A guide ring keeps an aluminium piston from touching the bore of an air cylinder.

- Bore: 40 mm, hard anodised and polished.
- Piston: 39.3 mm across. The ring's seat is 36.7 mm across and 10.3 mm wide.
- A magnet in two halves, 36.4 mm across and 5 mm wide, lies in a deeper groove at the middle of the seat. The ring must keep it in.
- The ring has to go on over the undivided piston.
- It slides at up to 800 mm/s, greased once at assembly, with no outside side load.
- -20 to 70 °C, in air that may be damp.
- 30,000 a year.

PA6 slides well on a hard polished bore and bends enough to be sprung over the piston, so the ring is moulded with a split. To pass 39.3 mm its gap opens by about π × (39.3 - 36.7) = 8 mm.

It is 1.5 mm thick, hence 39.7 mm across on its seat. That leaves 0.15 mm a side in the bore, and the piston's metal stays about 0.2 mm clear. Its 10 mm width fills the seat but for 0.3 mm of play and bridges the magnet's groove.

PA6 grows in damp and heat. The 2 mm gap has room for 1.7% of its 120 mm circumference; soaked PA6 can grow more, so hot, damp air must be tested. A groove round the middle, 3 mm wide and 0.2 mm deep, holds grease.

Side splits in the mould form that groove. The bore and the gap are drafted from the middle towards both edges.

The part in FreeCAD (millimetres):

```python
"""Wear ring. Split guide ring, centred on z = 0; its bore and gap are drafted from the middle to both edges, and side splits form its outside."""

import math
import FreeCAD as App
import Part
from FreeCAD import Vector

EDGE = 0.5  # width over which each side of the grease groove slopes
DRAFT = 1  # moulded pieces
WEAR_SEAT_D = 36.7
WEAR_W = 10
WEAR_T = 1.5
WEAR_GAP = 2
GREASE_W = 3
GREASE_DEPTH = 0.2


def section(*corners):
    """A face to revolve about z, from (radius, z) corners."""
    points = [Vector(r, 0, z) for r, z in corners]
    return Part.Face(Part.makePolygon(points + points[:1]))


def gap_outline(z, grow):
    """The gap's rectangle at height z, with each side moved out by grow."""
    x, y = 2 * WEAR_T + grow, WEAR_GAP / 2 + grow
    points = [Vector(outer - x, -y, z), Vector(outer + x, -y, z),
              Vector(outer + x, y, z), Vector(outer - x, y, z)]
    return Part.makePolygon(points + points[:1])


inner, outer, half = WEAR_SEAT_D / 2, WEAR_SEAT_D / 2 + WEAR_T, WEAR_W / 2
lean = math.tan(math.radians(DRAFT / 2))
upper = [(outer - GREASE_DEPTH, GREASE_W / 2 - EDGE), (outer, GREASE_W / 2),
         (outer, half), (inner + half * lean, half)]
lower = [(r, -z) for r, z in upper]
ring = section((inner, 0), *reversed(upper), *lower).revolve(Vector(0, 0, 0), Vector(0, 0, 1), 360)

gap = Part.makeLoft([gap_outline(0, 0), gap_outline(half, half * math.tan(math.radians(DRAFT)))], True, True)
ring = ring.cut([gap, gap.mirror(Vector(0, 0, 0), Vector(0, 0, 1))])

result = ring
Part.show(result)
```
